Joint between a landing leg and the frame of a 51 kg spraying drone, four per craft.

The leg is a 25 x 1.5 mm aluminium tube, splayed 9.5° outward. Measure along its axis from where that meets the frame plate's flat underside: the tube begins 14 mm down, and has 4.5 mm cross holes at 55 and 76 mm, drilled in the plane of the splay. An M8 screw comes down square through the plate at the datum and reaches 14 mm below it. The plate also has a 3.2 mm hole 10.5 mm from the screw, at right angles to the splay and to the left as one faces outboard, to stop the leg turning.

Worst case is a landing on one leg: 1,000 N upward at the foot, 69 mm outboard of the datum and 25 mm behind it. Expect mud, spray and hosing. Yearly need: 2,000.

The foot's force has a lever of √(69² + 25²) = 73 mm, so the mount sees 73 N m at the plate. A head 30 mm across gives the M8 screw a broad seat to hold that against.

Below the head a 21.7 mm spigot fills the 22 mm tube with 0.3 to spare, and runs to 88 mm, past both cross bolts. Where it leaves the head, the slanting M8 hole lies 2.3 mm off its middle and leaves 925 mm³; about 71 N m on that makes 77 MPa, modest for 6061-T6. Lower down the tube shares the load, so a 16 mm bore from the end saves weight.

Everything but the top is round, so it is turned from bar. The top is then faced at 9.5°, and the M8 thread and a reamed hole for a 3 mm dowel are drilled square to that face. The plate sits flat, and the screw isn't bent. Anodising with threads and fits masked keeps corrosion off.

The part in build123d (millimetres):

```python
"""Leg mount."""

import math
from collections import namedtuple
from build123d import *

DOWEL_PRESS = 0.02
SKID_D = 25
SKID_WALL = 1.5
SPLAY = 9.5
LEG_HEAD_D, LEG_HEAD_L, LEG_MOUNT_L, LEG_BORE, LEG_BOLTS, LEG_DOWEL = 30, 14, 88, 16, (55, 76), 10.5
PITCH = {3: 0.5, 4: 0.7, 5: 0.8, 6: 1, 8: 1.25, 10: 1.5}
CLEAR = {3: 3.4, 4: 4.5, 5: 5.5, 6: 6.6, 8: 9}
UP = (0, 0, 1)


def slope(angle):
    return math.tan(math.radians(angle))


def outline(corners, radius=0):
    with BuildSketch() as flat:
        with BuildLine():
            Polyline(*corners, close=True)
        make_face()
        if radius:
            fillet(flat.vertices(), radius)
    return flat.sketch


def turned(profile, axis=Axis.Z):
    """A solid of revolution from corners (radius, place along the axis)."""
    with BuildPart() as part:
        with BuildSketch(Plane.XZ):
            add(outline([(r, z) if axis == Axis.Z else (z, r) for r, z in profile]))
        revolve(axis=axis)
    return part.part


Drill = namedtuple("Drill", "at along d depth tap tap_depth pitch ream countersink", defaults=(None,) * 5)


def tapped(at, along, size, length, pitch=None):
    pitch = pitch or PITCH[size]
    return Drill(at, along, round(size - pitch, 1), length + 3 * pitch + 0.3 * size, size, length, pitch)


def drilled(holes):
    """What these holes take away; a hole's depth counts to the drill's point."""
    bores = []
    for hole in holes:
        d = hole.ream or hole.d
        mouth = [(hole.tap / 2, 0), (hole.tap / 2, hole.tap_depth), (d / 2, hole.tap_depth)] if hole.tap else [(d / 2, 0)]
        if hole.countersink:
            mouth = [(hole.countersink / 2, 0), (d / 2, (hole.countersink - d) / 2)]
        bores.append(Plane(hole.at, z_dir=hole.along) * turned([(0, 0), *mouth, (d / 2, hole.depth - 0.3 * d), (0, hole.depth)]))
    return bores


LEG_SEAT = Plane((0, 0, 0), x_dir=(1, 0, -slope(SPLAY)), z_dir=(slope(SPLAY), 0, 1))
LEG_SPIGOT_D = SKID_D - 2 * SKID_WALL - 0.3
LEG_MOUNT = [(0, 3), (LEG_HEAD_D / 2, 3), (LEG_HEAD_D / 2, 1 - LEG_HEAD_L), (LEG_HEAD_D / 2 - 1, -LEG_HEAD_L), (LEG_SPIGOT_D / 2, -LEG_HEAD_L),
             (LEG_SPIGOT_D / 2, 1 - LEG_MOUNT_L), (LEG_SPIGOT_D / 2 - 1, -LEG_MOUNT_L), (0, -LEG_MOUNT_L)]
LEG_HOLLOW = Drill((0, 0, -LEG_MOUNT_L), UP, LEG_BORE, 58)
LEG_SCREW_HOLE = tapped((0, 0, 0), tuple(-LEG_SEAT.z_dir), 8, 17)
LEG_DOWEL_HOLE = Drill((0, LEG_DOWEL, 0), tuple(-LEG_SEAT.z_dir), 2.8, 8, ream=3 - DOWEL_PRESS)
LEG_BOLT_HOLES = [Drill((LEG_SPIGOT_D / 2, 0, -z), (-1, 0, 0), CLEAR[4], SKID_D + 2) for z in LEG_BOLTS]

with BuildPart() as mount:
    add(turned(LEG_MOUNT))
    split(bisect_by=LEG_SEAT, keep=Keep.BOTTOM)
    add(drilled([LEG_HOLLOW, LEG_SCREW_HOLE, LEG_DOWEL_HOLE, *LEG_BOLT_HOLES]), mode=Mode.SUBTRACT)

result = mount.part
```
